In a knee's hydraulic brake, this bush guides the piston rod and also forms half of a metering valve. Heights are from the lower face of the cap that holds it.

- Seat in the cap: 12 mm bore, from the face to 14.5 mm above it.
- Rod: 9.97 mm, hard chromed, with 31.9 mm of stroke. On its rear side is a 90 degree vee groove, which tapers upward from 0.6 to 0.1 mm deep. With the rod fully in, the groove ends 1.0 mm above the face.
- Oil at up to 200 bar arrives from a gallery in the cap, 3.0 to 4.4 mm up. It may leave only along that groove, and the shallow part must throttle it when the rod is deep.
- Above the bush, 22.7 to 24.7 mm up, a drain groove in the cap's rod hole leads oil back to the chamber under the cap.
- The piston's top has a recess of 13 mm, whose floor comes within 2.1 mm of the face.
- 1,500 a year, in hydraulic oil from -10 to 45 °C.

The groove can meter only if the rest of the rod is nearly sealed, so the fit matters more than the shape. Tin bronze runs well on chrome and hones cleanly. The bush is turned to 12.05 mm outside, for a 0.05 mm press, and 16 mm long.

Its bore is honed to 9.98 mm after pressing, because pressing closes it. That leaves 0.01 mm of play on the rod.

A chamber of 10.4 mm diameter splits the bore into two lands. A 1.2 mm hole, drilled through cap and bush together at 3.7 mm, feeds it. The lower land ends 0.5 mm above the cap's face, and its edge there reads the groove's depth. With the rod fully in, the groove still reaches 0.5 mm past that edge, so the way never quite shuts. The 6 mm upper land gives most of the guiding length. When the rod is more than 13.5 mm out from its deepest point, the vee groove passes this land too, and some oil returns by the cap's drain groove. Deeper than that the upper land seals, and only the lower edge meters.

The lower end stands 1.5 mm out of the cap, into the piston's recess, and keeps 0.6 mm clear of its floor.

CAD program (FreeCAD, mm):

```python
"""Rod bush. z runs up the rod, with the cap's lower face at z = 69.5; x points to the rear."""

import FreeCAD as App
import Part
from FreeCAD import Vector

RUN, MATCHED, PRESS = 0.03, 0.01, 0.05  # the play of ground and lined fits, and of those that are honed to their mate and hold oil with no seal; the interference of bushes
ROD_D = 10
STANCE_GALLERY = (72.5, 73.9)
STANCE_WAY_D = 1.2
GUIDE_Z = 68
GUIDE_L = 16
GUIDE_D, GUIDE_CHAMBER_D, GUIDE_CHAMBER = 12, 10.4, (70, 78)  # the rod's bush, and the chamber between its two lands


def section(profile):
    """The half section of a turned piece, from (diameter, z)."""
    points = [Vector(d / 2, 0, z) for d, z in profile]
    return Part.Face(Part.makePolygon(points + points[:1]))


def groove(land, floor, ends):
    """Going down a turned piece."""
    return [(land, ends[1]), (floor, ends[1]), (floor, ends[0]), (land, ends[0])]


CAP_GALLERY_D = 23.8
STANCE_FEED = Part.makeCylinder(STANCE_WAY_D / 2, (CAP_GALLERY_D - ROD_D) / 2, Vector(CAP_GALLERY_D / 2, 0, sum(STANCE_GALLERY) / 2), Vector(-1, 0, 0))  # through cap and bush together, after pressing
GUIDE_BORE, GUIDE_TOP = ROD_D - RUN + MATCHED, GUIDE_Z + GUIDE_L
GUIDE_OUTSIDE = [(GUIDE_D + PRESS, GUIDE_Z), (GUIDE_D + PRESS, GUIDE_TOP - 0.6), (GUIDE_D - 0.6, GUIDE_TOP)]
GUIDE_INSIDE = [(GUIDE_BORE, GUIDE_TOP), *groove(GUIDE_BORE, GUIDE_CHAMBER_D, GUIDE_CHAMBER), (GUIDE_BORE, GUIDE_Z + 0.3), (GUIDE_BORE + 0.6, GUIDE_Z)]

bush = section(GUIDE_OUTSIDE + GUIDE_INSIDE).revolve(Vector(0, 0, 0), Vector(0, 0, 1), 360)
bush = bush.cut(STANCE_FEED)

result = bush
Part.show(result)
```
